A coil spring presses a robot's sliding drive unit down. It needs a seat at each end, and one design should serve both.

- Lower place: the 10 mm wide top edge of a plate, with an M4 thread 10 mm deep. Side walls stand 26 mm to each side of it.
- Upper place: the underside of an 8 mm plate with an M4 thread through it.
- The two faces are 108 mm apart at mid travel, and the unit moves 13 mm each way.
- Spring: 30 mm outside, 25 mm inside, 122 mm free. It must be 92 mm long at mid travel, where it gives 82 N; at full travel it gives 117 N.
- In assembly the upper plate comes down over the free-standing spring, and nobody can reach in to guide it.
- Eight a year.

The lengths fix the flange: (108 - 92) / 2 = 8 mm under each end of the spring. At 32 mm across it carries the whole coil and clears the side walls by 10 mm.

On the lower plate the flange overhangs the 10 mm edge. Half of 117 N, 8.75 mm out, gives 0.5 N m on a section of 32 × 8 mm, about 1.5 MPa. Aluminium is ample, and the round shape is turned from 6061 bar.

A 24 mm pilot, 4 mm high, centres the coil with 0.5 mm all round. Above it the seat tapers to a 16 mm peg. When the upper plate comes down, that peg enters the spring first and the taper brings it to the middle.

An M4 × 20 cap screw sits in an 8.5 mm counterbore, with 13 mm of metal under its head. It reaches 7 mm into either plate.

The part in build123d (millimetres):

```python
"""Spring seat."""

from build123d import *

CLEAR = {3: 3.4, 4: 4.5, 5: 5.5, 6: 6.6, 8: 9, 10: 10.5}
SEAT_D = 32
SEAT_T = 8
SEAT_FLOOR = 13
SEAT_L = 24
SEAT_PILOT = 24
PEG_D = 16


def stepped(*steps):
    """Half section through (diameter, from, to) steps, with a lead-in at both ends."""
    line = [(d / 2, z) for d, a, b in steps for z in (a, b)]
    (r0, z0), (r1, z1) = line[0], line[-1]
    return [(r0 - 0.5, z0), (r0, z0 + 0.5), *line[1:-1], (r1, z1 - 0.5), (r1 - 0.5, z1)]


SEAT_OUTSIDE = stepped((SEAT_D, 0, SEAT_T), (SEAT_PILOT, SEAT_T, SEAT_T + 4), (PEG_D, SEAT_T + 10, SEAT_L))
SEAT_SINK = 8.5
profile = SEAT_OUTSIDE + [(SEAT_SINK / 2, SEAT_L), (SEAT_SINK / 2, SEAT_FLOOR), (CLEAR[4] / 2, SEAT_FLOOR), (CLEAR[4] / 2, 0)]

with BuildPart() as body:
    with BuildSketch(Plane.XZ):
        Polygon(*profile, align=None)
    revolve(axis=Axis.Z)

result = body.part
```
